Behind each sliding finger latch of a fan module, something must seat its two return springs and stop the latch when they push it out. Datum: middle of the module's front face, x toward the latch, y rearward, in mm.
- Fixes to the inner face of a side flange at x 51.2: 2 mm rivets at y 4.2, z ±27.3; pegs 2 across and 0.4 high at y 8.2, z ±24.
- The latch is 39 high at the flange and slides 3 inward from rest.
- Its two stems lie at z ±16.2, y 4 to 6. Each has a neck 1.8 wide from x 32 to 36.6 and, inside that, a head 3.8 wide. The heads must stop at x 32.
- Springs are 5.4 across and need 8.2 of length from the latch's back at x 41. Each gives 1.7 N at rest and 3.5 N pinched.
- It must go on after the latch and springs, from behind.
- Free depth: y 1.3, where the flange's bend ends, to 11, where a tongue of the module's side wall begins.
- 200,000 a year.

A hat section does the whole job in one strip of sheet: two feet on the flange, two legs clear of the latch, and a bridge at x 32 that carries springs and stop. It is 0.8 mm S355, made in a progressive die, tumbled, then zinc plated and passivated black. The strong steel lets the bridge spring back from the latch's blow. That blow is at most the springs' work, (3.3 + 6.9) / 2 x 3 = 15 N·mm.

Springs and stops bear close beside the legs. A 3.5 N spring acts 3.9 mm from the leg's middle, on the 4.6 mm of bridge left behind the slot: 3.5 x 3.9 / (4.6 x 0.8² / 6) = 28 MPa.

The slots are 2.2 mm wide and open to the front, so the cage slides forward over the necks while it holds the springs back. Holes of 2.3 mm then drop over the pegs, which place it before the rivets go in.

The part in OpenSCAD (millimetres):

```openscad
// Latch cage. Hat section on the grille's side flange: seat of the springs and outer stop of the latch, whose blow falls beside the legs.

$fn = 96;

WIDTH = 104;
X = WIDTH / 2;
T = 0.8;
BEND_R = 0.8;
PLAY = 0.2;
WINDOW_Z = 19.7;
RIVET_HOLE = 2.2;
RIVET_AT = [4.2, 27.3];
PEG_D = 2;
PEG_AT = [8.2, 24];
CAGE_X = 32;
CAGE_Y = [1.5, 10.8];
CAGE_Z = 31;
STEM_Y = 5;
STEM_Z = 16.2;
STEM_T = 2;
NECK_W = 1.8;
FORK_R = 0.4;

foot = X - 1.5 * T;
leg = WINDOW_Z + T / 2;
bridge = CAGE_X + T / 2;
h = T / 2;

function arc(centre, r, from, to, steps = $fn / 4) =
    [for (i = [0 : steps])
        let (a = from + (to - from) * i / steps)
        centre + r * [cos(a), sin(a)]];

// the points in reverse order, on the other side of z = 0
function mirrored(points) =
    [for (i = [len(points) - 1 : -1 : 0]) [points[i].x, -points[i].y]];

// bends: both faces of the sheet turn about the same centre
foot_bend = [foot - h - BEND_R, leg + h + BEND_R];
bridge_bend = [bridge + h + BEND_R, leg - h - BEND_R];

inside = concat(
    [[foot + h, CAGE_Z]],
    arc(foot_bend, BEND_R + T, 0, -90),
    arc(bridge_bend, BEND_R, 90, 180)
);
outside = concat(
    arc(bridge_bend, BEND_R + T, 180, 90),
    arc(foot_bend, BEND_R, -90, 0),
    [[foot - h, CAGE_Z]]
);
section = concat(inside, mirrored(inside), mirrored(outside), outside);

module cage() {
    translate([0, CAGE_Y[1], 0])
        rotate([90, 0, 0])
            linear_extrude(height = CAGE_Y[1] - CAGE_Y[0])
                polygon(section);
}

// extrudes a profile drawn in y and z along x, at both sides of the cage
module cut_both(at) {
    for (s = [-1, 1])
        translate([0, at[0], s * at[1]])
            rotate([90, 0, 90])
                linear_extrude(height = X)
                    children();
}

module rivet_holes() {
    cut_both(RIVET_AT) circle(d = RIVET_HOLE);
}

module peg_holes() {
    cut_both(PEG_AT) circle(r = PEG_D / 2 + 0.15);
}

// forks for the stems' necks
module forks() {
    cut_both([0, STEM_Z])
        offset(r = FORK_R)
            offset(delta = -FORK_R)
                square([2 * (STEM_Y + PLAY) + STEM_T, NECK_W + 2 * PLAY], center = true);
}

difference() {
    cage();
    rivet_holes();
    peg_holes();
    forks();
}
```
